A plastic tube holds the receiver's antenna upright in our model truck. It is 3.2 mm outside and 1.8 mm inside, and it stands 81 mm tall with a sawn upper end. With the body off, that end is at the height of the driver's hands and face, and water can run in.

Please design something to cover it. It should go on by hand, with no glue, and stay on through jumps and rolls; the only load is its own weight being shaken. It has to come off again, so that the antenna wire can be replaced. It lives in dust, wet and 0 to 40 °C. 60,000 a year, one a truck.

A soft cap that grips by its own stretch needs neither glue nor thread. It is moulded in TPE, a rubbery plastic that runs on ordinary injection machines.

The bore is 2.8 mm for the 3.2 mm tube, so the cap stretches by 0.4 mm and holds itself. It is 8 mm deep, two and a half times the tube's diameter, which keeps it from being shaken or tipped off, yet lets fingers pull it.

The wall is 0.9 to 1.1 mm. The bore is blind, closed by 1.5 mm of material over the sawn edge, and that keeps water out. The top is rounded with a 1.5 mm radius, so it is blunt to the hand. The outside tapers from 5 mm at the open end to 4.6 mm near the top, which lets the cap leave its cavity.

CAD program (FreeCAD, mm):

```python
"""Antenna tip."""

import math

import FreeCAD as App
import Part
from FreeCAD import Vector

# A section (radius, z) revolved about z.
fillet = 1.5
corner = Vector(2.3, 0, 1.5)
bottom = Vector(2.5, 0, -8)
inward = Vector(-1, 0, 0)
down = (bottom - corner).normalize()

# The rounded corner: its tangent points and the middle of its arc.
setback = fillet / math.tan(inward.getAngle(down) / 2)
start = corner + inward * setback
end = corner + down * setback
center = start - Vector(0, 0, fillet)
middle = center + (corner - center).normalize() * fillet

top = Part.makePolygon([Vector(0, 0, 1.5), start])
arc = Part.Arc(start, middle, end).toShape()
rest = Part.makePolygon(
    [
        end,
        bottom,
        Vector(1.4, 0, -8),
        Vector(1.4, 0, 0),
        Vector(0, 0, 0),
        Vector(0, 0, 1.5),
    ]
)
profile = Part.Face(Part.Wire(top.Edges + [arc] + rest.Edges))

tip = profile.revolve(Vector(0, 0, 0), Vector(0, 0, 1), 360)

result = tip
Part.show(result)
```
